This is one half of the skin of an L-shaped motor unit near a patient's shoulder; the other half meets it at a flat seam. The datum is the output shaft's axis at the seam: x across, y along, height above.

Inside lie a gear case (x -62 to 21.5, y -33 to 21.5, top at 16 mm, M3 threads at -58, -28.5 and 15.7, -28) and a 36 mm motor on x -26.75, from y -41 to -140. A 1.6 mm board stands on edge at x -48.6 to -47, y -131 to -43, with its upper edge at 16.2 mm.

The 20 mm shaft comes out at 19.5 mm height, and the 26 mm bearing round it stands at 16.4 mm, just proud of the gear case. Centred on the seam, a 20 mm post leaves downward at x 12.5 below the case, a cord grommet needs 6.5 mm at x -48 in the far end, and sliders need a 3 mm slot along the outer side, y -129 to -38. A 2.9 mm tapping screw from the other half arrives at -58.5, -136 and reaches 7 mm past the seam. It carries no load, is wiped daily, and 600 are needed a year.

An L-shaped shell in this number, with slots and bosses inside, is a job for injection moulding in ABS, with 2.5 mm walls and 1 degree of draft.

The outline is 92.5 × 170 mm. Most of it is 19 mm high, so the shaft stands just proud through a 23.5 mm hole. Only over the motor does it bulge to 23.5 mm, which leaves 3 mm above the motor's crown. Beside it, where the bulge meets the flat ceiling inside, an even wall would leave only 0.2 mm. The outer edges are rounded for wiping and for the patient.

Two pads, 0.5 mm high, rest on the gear case where countersunk M3 screws hold the cover, to keep the rest of it from rocking on the metal. With an even wall that would not be sure: besides the 0.2 mm at the motor, only 0.1 mm would be left over the bearing and 0.1 mm at the case's upper edge beside the post, and a moulding of this size can be out by more. So the inside is relieved by 0.4 mm in these three places, which leaves 0.4 to 0.6 mm of air and at least 2.1 mm of wall. At the far end a tapered boss with a blind hole takes the other half's screw. For the screw alone 9 mm of hole would do, but the rest of the boss would then be solid, up to 6.8 mm thick on a 2.5 mm wall, which would leave a sink mark outside. Even hollow, the boss has a wall of 2.3 mm, where 1.5 mm would be safe. So the hole runs 17 mm deep, and a groove 1.5 mm wide and 0.5 mm deep rings the boss's foot in the ceiling. The boss then stands on 2 mm of wall, and the joint is less than a tenth thicker than the skin round it.

Ribs with a 1.8 mm gap hold the board on edge without screws. Post, grommet and slider slot all lie across the seam, so each is half a cut-out in this piece, open toward the seam.

The part in build123d (millimetres):

```python
"""Link side cover."""

import functools
import math
from typing import NamedTuple
from build123d import *

SIDES = (-1, 1)
PY = (0, 1, 0)
NY = (0, -1, 0)
UP = (Align.CENTER, Align.CENTER, Align.MIN)
PITCH = {3: 0.5, 4: 0.7, 5: 0.8, 6: 1}  # ISO metric coarse threads
CLEAR = {3: 3.4, 4: 4.5, 5: 5.5, 6: 6.6}  # ISO 273 clearance holes
SINK = 2.24  # ISO 10642 head, in diameters
DRAFT = 1


class Hole(NamedTuple):
    at: tuple
    along: tuple
    d: float
    depth: float
    thread: float = 0  # tapped depth
    sink: float = 0  # countersink diameter
    ream: bool = False


def sin(degrees):
    return math.sin(math.radians(degrees))


def cos(degrees):
    return math.cos(math.radians(degrees))


def tan(degrees):
    return math.tan(math.radians(degrees))


def facing(at, way, x=None):
    """The place of a copy whose z axis points along way."""
    return Plane(origin=at, z_dir=way, x_dir=x).location


DRIVE_IN, DRIVE_OUT, DRIVE_TOP, DRIVE_STEP, DRIVE_END = 25, -67.5, 25, -36, -145
DRIVE_HALF, DRIVE_CORNER, DRIVE_EDGE, WALL = 19, 7, 3.5, 2.5
BULGE_W, BULGE_HALF, BULGE_R = 40, 23.5, 15
SHAFT_HOLE_D = 23.5
COVER_SCREWS = [(-58, -28.5), (15.7, -28)]
KNOB_SIDE_SCREWS = COVER_SCREWS + [(16.5, 16.5), (-42, 16.5)]
LEG_SCREW = (-58.5, -136)
SLOT_Y, SLOT_W = (-129, -38), 3
TICK_W = 0.7
TICK_DEEP = 0.3
TICK_L = (8, 5.5)
CORD_X, CORD_HOLE_D = -48, 6.5
CASE_HALF = 16
POST_X = 12.5
COLLAR_D = 20
BOARD_T = 1.6
LIMIT_X = -47
LIMIT_Y = (-131, -43)
RELIEF = 0.4  # keeps the inside off the metal beside the pads
MOTOR_X, MOTOR_D, MOTOR_Y = -26.75, 36, (-140.5, -40.5)  # with 0.5 to spare at each end
BEARING_D = 26


def outline(corners, plane=Plane.XY):
    """A polygon whose corners are (x, y, radius)."""
    with BuildSketch(plane, mode=Mode.PRIVATE) as shape:
        Polygon(*[c[:2] for c in corners], align=None)
        for x, y, r in corners:
            if r:
                fillet(shape.vertices().sort_by_distance((x, y, 0))[0], r)
    return shape.sketch


def drill(holes):
    """Cuts drilled, tapped and countersunk holes in the piece that is being built."""
    for h in holes:
        r, core = h.d / 2, (h.d - PITCH[h.d] * (0 < h.thread < h.depth) if h.thread else h.d) / 2
        mouth = [(h.sink / 2, 0), (r, h.sink / 2 - r)] if h.sink else [(r, 0)]
        step = [(r, h.thread), (core, h.thread)] if core < r else []
        tool = Solid.revolve(Face(Wire.make_polygon([(x, 0, z) for x, z in [(0, 0), *mouth, *step, (core, h.depth), (0, h.depth + 0.6 * core)]])), 360, Axis.Z)
        add(facing(h.at, h.along) * tool, mode=Mode.SUBTRACT)


def bulge(inset, top):
    """The leg's round side over the motor, up to y = top."""
    height, r = BULGE_HALF - inset, BULGE_R - inset
    lean = height * tan(DRAFT)
    with BuildPart() as leg:
        extrude(outline([(inset - BULGE_W, 0, 0), (-inset, 0, 0), (-inset - lean, height, r), (inset - BULGE_W + lean, height, r)], Plane.XZ), amount=-DRIVE_END, dir=NY)
        for side, y in zip(SIDES, (DRIVE_END + inset, top - inset)):
            split(bisect_by=Plane(origin=(0, y, 0), z_dir=(0, side * cos(DRAFT), sin(DRAFT))), keep=Keep.BOTTOM)
        ends = leg.faces().sort_by(Axis.Y)
        fillet([e for face in (ends[0], ends[-1]) for e in face.edges() if e.center().Z > 0.1], DRIVE_EDGE + 0.5 - inset)
    return leg.part


@functools.cache
def cover_body(inset, side):
    """One half of the drive's skin, or with an inset the room inside it."""
    round_, tight, middle = DRIVE_CORNER - inset, 4.2 - inset, -BULGE_W / 2
    step = DRIVE_STEP + inset - RELIEF * (inset > 0)  # the room keeps clear of the gear case's upper edge
    with BuildPart() as half:
        extrude(outline([(DRIVE_OUT + inset, DRIVE_TOP - inset, round_), (DRIVE_OUT + inset, DRIVE_END + inset, round_), (middle, DRIVE_END + inset, tight),
                         (middle, step, 2), (DRIVE_IN - inset, step, tight), (DRIVE_IN - inset, DRIVE_TOP - inset, round_)]), amount=DRIVE_HALF - inset, taper=DRAFT)
        fillet(half.faces().sort_by(Axis.Z)[-1].edges(), DRIVE_EDGE - inset)
        add(bulge(inset, DRIVE_STEP + 1))
        with BuildPart():  # the neck between leg and head
            add(bulge(inset, DRIVE_STEP + 15))
            with Locations((0, DRIVE_STEP - 10, 0)):
                Box(200, 40, DRIVE_HALF - inset, align=(Align.CENTER, Align.MIN, Align.MIN), mode=Mode.INTERSECT)
    return half.part if side > 0 else mirror(half.part, Plane.XY, mode=Mode.PRIVATE)


LEG_BOSS_R, LEG_HEAD_R, LEG_SEAT = 3.1, 3, 2.5
LEG_GROOVE = (1.5, 0.5)  # width and depth
side = 1
ticks = ()

floor, way = side * (DRIVE_HALF - WALL), (0, 0, -side)
with BuildPart() as shell:
    add(cover_body(0, side))
    add(cover_body(WALL, side), mode=Mode.SUBTRACT)
    with Locations(facing((MOTOR_X, MOTOR_Y[1], 0), NY)):  # relief beside the motor's crown
        Cylinder(MOTOR_D / 2 + 0.6, MOTOR_Y[1] - MOTOR_Y[0], align=UP, mode=Mode.SUBTRACT)
    with Locations(facing((0, 0, floor), (0, 0, side))):  # relief over the bearing
        Cylinder(BEARING_D / 2 + 0.5, RELIEF, align=UP, mode=Mode.SUBTRACT)
    screws = COVER_SCREWS if side > 0 else KNOB_SIDE_SCREWS
    with BuildSketch(Plane.XY.offset(floor)):  # pads that bear on the gear case
        with Locations(*screws):
            Circle(3.6)
    extrude(amount=abs(floor) - CASE_HALF, dir=way)
    with BuildSketch(Plane.XY.offset(floor)):  # card slots of the limit board
        with Locations(*[(LIMIT_X - BOARD_T / 2, y + s * 0.7) for s, y in zip(SIDES, LIMIT_Y)]):
            Rectangle(BOARD_T + 3.2, 4.4)
        with Locations((LIMIT_X - BOARD_T / 2, sum(LIMIT_Y) / 2)):
            Rectangle(BOARD_T + 3.2, 8)
            Rectangle(BOARD_T + 0.2, LIMIT_Y[1] - LIMIT_Y[0] + 0.4, mode=Mode.SUBTRACT)
    extrude(amount=2.6, dir=way)
    root = LEG_BOSS_R if side > 0 else LEG_HEAD_R + 1.3
    with Locations(facing((*LEG_SCREW, 0), (0, 0, side))):  # a screw closes the end of the leg
        if side > 0:
            with Locations((0, 0, abs(floor))):  # a groove round the boss's foot, against a sink mark
                Cylinder(root + 0.3 + LEG_GROOVE[0], LEG_GROOVE[1], align=UP, mode=Mode.SUBTRACT)
        Cone(root, root + 0.3, abs(floor) + 1, align=UP)
        if side > 0:  # hollow down to the groove's floor
            Cone(1.2, 1.1, abs(floor) + LEG_GROOVE[1], align=UP, mode=Mode.SUBTRACT)
        else:
            Cylinder(CLEAR[3] / 2, 2 * LEG_SEAT, mode=Mode.SUBTRACT)
            with Locations((0, 0, LEG_SEAT)):
                Cone(LEG_HEAD_R, LEG_HEAD_R + 0.3, DRIVE_HALF, align=UP, mode=Mode.SUBTRACT)
    Cylinder(SHAFT_HOLE_D / 2, 2 * DRIVE_HALF, mode=Mode.SUBTRACT)
    drill([Hole((x, y, side * DRIVE_HALF), way, CLEAR[3], 3.2, sink=3 * SINK) for x, y in screws])
    with Locations(facing((POST_X, DRIVE_STEP + WALL + 0.5, 0), NY)):
        Cylinder(COLLAR_D / 2 + 0.3, 4, align=UP, mode=Mode.SUBTRACT)
    with Locations(facing((CORD_X, DRIVE_END, 0), PY)):
        Cylinder(CORD_HOLE_D / 2, 2 * WALL + 1, mode=Mode.SUBTRACT)
    with Locations((DRIVE_OUT, sum(SLOT_Y) / 2, 0)):
        Box(2 * WALL + 1, SLOT_Y[1] - SLOT_Y[0], SLOT_W, mode=Mode.SUBTRACT)
    if ticks:
        with BuildSketch(Plane(origin=(DRIVE_OUT + TICK_DEEP, 0, 0), x_dir=PY, z_dir=(cos(DRAFT), 0, sin(DRAFT)))):
            for k, y in enumerate(ticks):
                with Locations((y, -SLOT_W / 2 - 1)):
                    Rectangle(TICK_W, TICK_L[k % 2], align=(Align.CENTER, Align.MAX))
        extrude(amount=-1, mode=Mode.SUBTRACT)

result = shell.part
```
